A desktop engraver of about 4.8 kg stands on four round metal feet. Each needs a cap that stops it sliding and protects the table.

The foot is 26 mm in diameter with a 0.5 mm chamfer at its lower edge. Its flat lower face must end 2 mm above the table, and an 11 mm hole is open in the middle of that face. The foot's side is smooth and free for 35 mm upward.

Each foot carries about 12 N, and up to 25 N when the moving parts stand over it. The machine's acceleration pushes about 1.1 N sideways on each. The cap should go on by hand and stay on when the machine is lifted. Expect oily fingers and workshop dust. We need 20,000 a year.

To stay put, each foot needs a friction coefficient of 1.1 / 12 = 0.09, which rubber gives easily. I choose NBR because it stands oil. It is pressed in a mould that parts at the rim.

The cap is a plain cup. Its bore is 25.2 mm, 0.8 mm under the foot's diameter, so a stretch of 3 % holds it on without glue. It grips 6.5 mm of the foot's side, above the chamfer. The floor is 2 mm thick, as the foot's height requires, and it also closes the open hole.

Outside it measures 28 mm, which leaves a wall of 1.4 mm that stretches by hand. The total height is 9 mm. The lower outer edge is rounded by 0.8 mm. With no undercut, the cup comes straight off its core.

The model, in OpenSCAD:

```openscad
// Foot cap.

$fn = 96;

FOOT_D = 26;
FOOT_CAP_D = 28;
FOOT_CAP_H = 9;
FOOT_PAD = 2;
FOOT_CAP_FILLET = 0.8;

FOOT_CAP_BORE = FOOT_D - 0.8;

eps = 0.01;

module bore(d, depth) {
    translate([0, 0, -depth])
        cylinder(d = d, h = depth + eps);
}

// cylinder with its bottom edge rounded by r
module rounded_cylinder(d, h, r) {
    steps = 24;
    rotate_extrude()
        polygon(concat(
            [[0, 0]],
            [for (i = [0 : steps])
                let (a = -90 + 90 * i / steps)
                [d / 2 - r + r * cos(a), r + r * sin(a)]],
            [[d / 2, h], [0, h]]
        ));
}

difference() {
    rounded_cylinder(FOOT_CAP_D, FOOT_CAP_H, FOOT_CAP_FILLET);
    translate([0, 0, FOOT_CAP_H])
        bore(FOOT_CAP_BORE, FOOT_CAP_H - FOOT_PAD);
}
```
